- A sweeping wheel lies across the mouth of a pool robot's tunnel. Its left end sits on a driven shaft. This part carries the right end.
- The owner takes the wheel out without tools to clear hair. It sits 9 mm deep on the shaft, so it must first slide that far to the right.
- Datum: the wheel's axis and its right end face.
- The wheel has a radius of 40 mm. A 5 mm stainless pin stands 9 mm out of its end and turns with it at 100 rpm, in water and grit, without grease.
- Tunnel roof: 23 mm above the axis, but cut away to 37.5 mm fore and aft of it. An M4 thread opens downward in the roof, 53 mm ahead of the axis and 6.5 mm inboard of the end face. Beside it run two ribs, 2 mm high and 26.5 mm apart.
- Tunnel wall: 22 mm beyond the end face.
- Jammed, the wheel pushes with 6 N.
- Yearly need: 30,000.

Stainless steel turning in water without grease calls for acetal, which then serves as bearing and bracket in one moulding. The bore is 5.24 mm on the 5 mm pin, in a boss 8 mm long, with a cone at the mouth so that the pin finds its way in.

The roof above the wheel is missing, so a plate 3.2 mm thick leans forward from the boss to solid roof. It stands 2.5 mm beyond the wheel's end. Its foot, 26 mm wide, sits between the two ribs, which stop it from turning. That leaves one screw to hold it, and a knurled thumb screw needs no tool. The foot's slot is 4.4 mm wide and open at its inner end. With the screw out, wheel and hanger slide to the right together: the pin's end lies 22 - 9 = 13 mm from the tunnel's wall, and the shaft asks for 9.

The foot's nearest corner is 44.6 mm from the axis, clear of the 40 mm blades. With 6 N up or down at the bore, the plate bends with 6 x 40 = 240 N mm at the foot's edge. It is 18 mm deep there, so it sees under 2 MPa.

The part in build123d (millimetres):

```python
"""Hanger. The wheel's idle bearing, on its axis, with a slotted foot under the roof.
The origin lies on the axis, 95.5 inboard of the wheel's right end face; x to the right, y ahead, z up."""

from math import acos, cos, tan
from build123d import *

ROOF = 135
HANGER_AT, HANGER_FOOT, HANGER_T = (89, 193), 26, 3.2
AXLE_Z = 112
REEL_Y = 140
REEL_X = 95.5
REEL_PIN = (5, 20)


def rounded(corners, plane=Plane.XY, inset=0.0):
    """A closed outline through corners (u, v, radius), anticlockwise, moved inward by inset."""
    edges, ends = [], []
    for before, here, after in zip(corners[-1:] + corners[:-1], corners, corners[1:] + corners[:1]):
        point, radius = Vector(*here[:2]), here[2] if len(here) > 2 else 0
        come, go = (point - Vector(*before[:2])).normalized(), (Vector(*after[:2]) - point).normalized()
        half, hand = acos(come.dot(go)) / 2, 1 if come.cross(go).Z > 0 else -1
        within = (go - come).normalized()
        point += within * (hand * inset / cos(half))
        radius = radius and radius - hand * inset
        ends.append((point - come * radius * tan(half), point + go * radius * tan(half)))
        if radius:
            edges.append(Edge.make_three_point_arc(ends[-1][0], point + within * radius * (1 / cos(half) - 1), ends[-1][1]))
        edges.append(None)
    lines = iter(Edge.make_line(a[1], b[0]) for a, b in zip(ends, ends[1:] + ends[:1]))
    return plane.from_local_coords(Wire([edge or next(lines) for edge in edges]))


def prism(corners, plane, start, end, inset=0.0):
    return Solid.extrude(Face(rounded(corners, plane.offset(start), inset)), plane.z_dir * (end - start))


def oblong(w, h, r, at=(0, 0)):
    return [(at[0] + u * w / 2, at[1] + v * h / 2, r) for u, v in [(-1, -1), (1, -1), (1, 1), (-1, 1)]]


def turned(points):
    """A body of revolution about z from (radius, z)."""
    return Solid.revolve(Face(Wire.make_polygon([(r, 0, z) for r, z in points])), 360, Axis.Z)


y, z, plate = HANGER_AT[1] - REEL_Y, ROOF - AXLE_Z, REEL_X + 2.5
with BuildPart() as hanger:
    add(prism([(-7, -7, 6), (5, -7, 10), (y + HANGER_FOOT / 2, z - 9, 4), (y + HANGER_FOOT / 2, z), (y - HANGER_FOOT / 2, z), (-7, 6, 6)], Plane.YZ, plate, plate + HANGER_T))
    add(Solid.extrude_taper(Face(rounded(oblong(HANGER_FOOT, HANGER_T, 0, (y, z - HANGER_T / 2)), Plane.YZ.offset(plate))), Vector(HANGER_AT[0] - 6 - plate, 0, 0), 0.55))
    add(prism(oblong(30, 4.4, 2.1, (HANGER_AT[0] - 12.8, y)), Plane.XY, z - 4, z + 1), mode=Mode.SUBTRACT)
    add(turned([(0, REEL_X + 0.5), (4.9, REEL_X + 0.5), (5, plate + 1), (4.9, plate + 6), (0, plate + 6)]).rotate(Axis.Y, 90))
    add(turned([(0, REEL_X), (3.4, REEL_X), (REEL_PIN[0] / 2 + 0.12, REEL_X + 1.1), (REEL_PIN[0] / 2 + 0.12, plate + 7), (0, plate + 7)]).rotate(Axis.Y, 90), mode=Mode.SUBTRACT)

result = hanger.part
```
